- Closes the top of a machine column and carries the vertical feed drive. Datum: the feed screw's axis, on the column's top face.
- Column top: 1,360 mm wide, from 1,200 behind the axis to 230 in front. A recess 840 wide is open below, from 160 behind the axis forward; from 130 in front of the axis it is 1,190 wide.
- Screw bearing housing: 160 mm spigot on the axis; its flange and gearbox are held by four M16 on a 280 circle. The motor lies behind, its axis 270 above the datum, 180 square.
- Two balance rods with M30 ends hang at 300 to each side of the axis.
- A cable bracket is bolted down by four M12, 503 to 547 to one side and 130 to 285 in front.
- Loads: 64 kN from the screw, up or down, and 160 kN at the drive's peak; 21 kN down from each rod.
- Six a year.

It is a lid that works as a beam: the drive pulls in the middle of an 840 wide opening. I cast it in GJL-300 round a foam pattern, since six a year don't pay for a wooden one, and mill its joint and seats.

The floor is 60 thick. Taken as a plain strip with 380 mm of metal beside the bore, it sees (64 x 840/4 + 21 x 120) N m over 228 cm³, about 70 MPa, before the walls help. At the drive's peak of 160 kN the plain strip would see about 158 MPa, too near the strength of grey iron this thick, so there the front wall has to help: with its 30 x 225 above the floor, the section has 634 cm³ at the wall's top, and the stress is about 57 MPa. The walls stand 285 high and mostly 30 thick, and make a well in which the motor lies half sunk.

Toward the front the well narrows to 920. That leaves solid iron beside it, where the cable bracket's M12 threads find depth. The nose reaches 380 in front of the axis. Eight M24 screws, four a side, clamp the floor to the column. A 500 x 800 window behind the drive saves weight where nothing pulls.

The casting weighs about 1.1 t, and a plain floor would give the crane no eye to take it by. So the floor has four M20 threads for lifting eyes, 40 deep, at 500 to each side of the axis, 15 and 615 behind it; the centre of gravity hangs in their middle.

CAD program (CadQuery, mm):

```python
"""Column cap. The origin is on the column's top face, 280 in front of the feed screw's axis; x points forward."""

import cadquery as cq


def row(first, last, count):
    return [first + (last - first) * k / (count - 1) for k in range(count)]


def both(half):
    return (-half, half)


PITCH = {4: 0.7, 5: 0.8, 6: 1, 8: 1.25, 10: 1.5, 12: 1.75, 16: 2, 20: 2.5, 24: 3, 30: 3.5}
CLEAR = {4: 4.5, 5: 5.5, 6: 6.6, 8: 9, 10: 11, 12: 13.5, 16: 17.5, 20: 22, 24: 26, 30: 33}  # ISO 273
PLATE_10 = 9.53
BEVEL_CIRCLE = 280
BEVEL_FLANGE = 20
BALL_SCREW = {80: (20, 16, 60, 130, 36, 2, 55, 75, 29), 50: (10, 12, 40, 93, 30, 1.5, 35, 50, 23)}
FEED_WALL = 60
FEED_SEAT = 160
CAST_RIB = 30
COLUMN_Y = 680
COLUMN_DEEP = 1480
Z_SCREW_X = -280
TONGUE_X = (-150, -50)
CAP_H, CAP_NOSE, CAP_NOSE_Y = 285, 100, 565
GALLOWS_X = -70
GALLOWS_Y = 480
BALANCE_Y = 300


def tapped_depth(d, length, grip):
    """Depth of a thread below its face, cut two pitches past the tip of a screw of that length."""
    return length + 2 * PITCH[d] - grip


CAP_SCREWS = [(x, y) for x in row(-1380, -330, 4) for y in both(590)]
LIFTING_EYES = [(Z_SCREW_X - behind, y) for behind in (15, 615) for y in both(500)]  # round the centre of gravity
BEVEL_GRIP = BALL_SCREW[80][3] + BEVEL_FLANGE - FEED_WALL  # from the screw heads down to the floor
GALLOWS_PLATE = (GALLOWS_X - 30, GALLOWS_Y + 45, CAP_H)
GALLOWS_SCREWS = [(x, y) for x in (-50, 105) for y in both(22)]

side = [(-COLUMN_DEEP, COLUMN_Y), (TONGUE_X[1], COLUMN_Y), (TONGUE_X[1], CAP_NOSE_Y), (CAP_NOSE, CAP_NOSE_Y)]
cap = (
    cq.Workplane("XY")
    .polyline(side + [(x, -y) for x, y in side[::-1]])
    .close()
    .extrude(CAP_H)
)
cap = cap.edges("|Z").filter(lambda e: abs(e.Center().x - TONGUE_X[1]) < 1).fillet(10)
cap = cap.edges("|Z and >X").fillet(15)
cap = cap.edges("|Z and <X").fillet(60)

floor = cq.Workplane("XY", origin=(0, 0, FEED_WALL))

# the Z drive lies in it
well = [(CAST_RIB - COLUMN_DEEP, COLUMN_Y - CAST_RIB), (-200, COLUMN_Y - CAST_RIB), (-200, 460), (CAP_NOSE - CAST_RIB, 460)]
cap = cap.cut(
    cq.Workplane("XY", origin=(0, 0, FEED_WALL))
    .polyline(well + [(x, -y) for x, y in well[::-1]])
    .close()
    .extrude(CAP_H - FEED_WALL)
    .edges("|Z")
    .fillet(30)
)

cap = cap.cut(
    cq.Workplane("XY")
    .center((-1280 - 780) / 2, 0)
    .rect(1280 - 780, 2 * 400)
    .extrude(FEED_WALL)
    .edges("|Z")
    .fillet(120)
)

cap = (
    cap.copyWorkplane(floor)
    .pushPoints([(Z_SCREW_X, 0)])
    .hole(FEED_SEAT, FEED_WALL)
    .copyWorkplane(floor)
    .center(Z_SCREW_X, 0)
    .polarArray(BEVEL_CIRCLE / 2, 45, 360, 4)
    .hole(16, tapped_depth(16, 120, BEVEL_GRIP))
    .copyWorkplane(floor)
    .pushPoints([(Z_SCREW_X, y) for y in both(BALANCE_Y)])
    .hole(CLEAR[30], FEED_WALL)
    .copyWorkplane(floor)
    .pushPoints(CAP_SCREWS)
    .hole(CLEAR[24], FEED_WALL)
    .copyWorkplane(floor)
    .pushPoints(LIFTING_EYES)
    .hole(20, 40)
    .copyWorkplane(cq.Workplane("XY", origin=GALLOWS_PLATE))
    .pushPoints(GALLOWS_SCREWS)
    .hole(12, tapped_depth(12, 45, PLATE_10))
)

result = cap
```
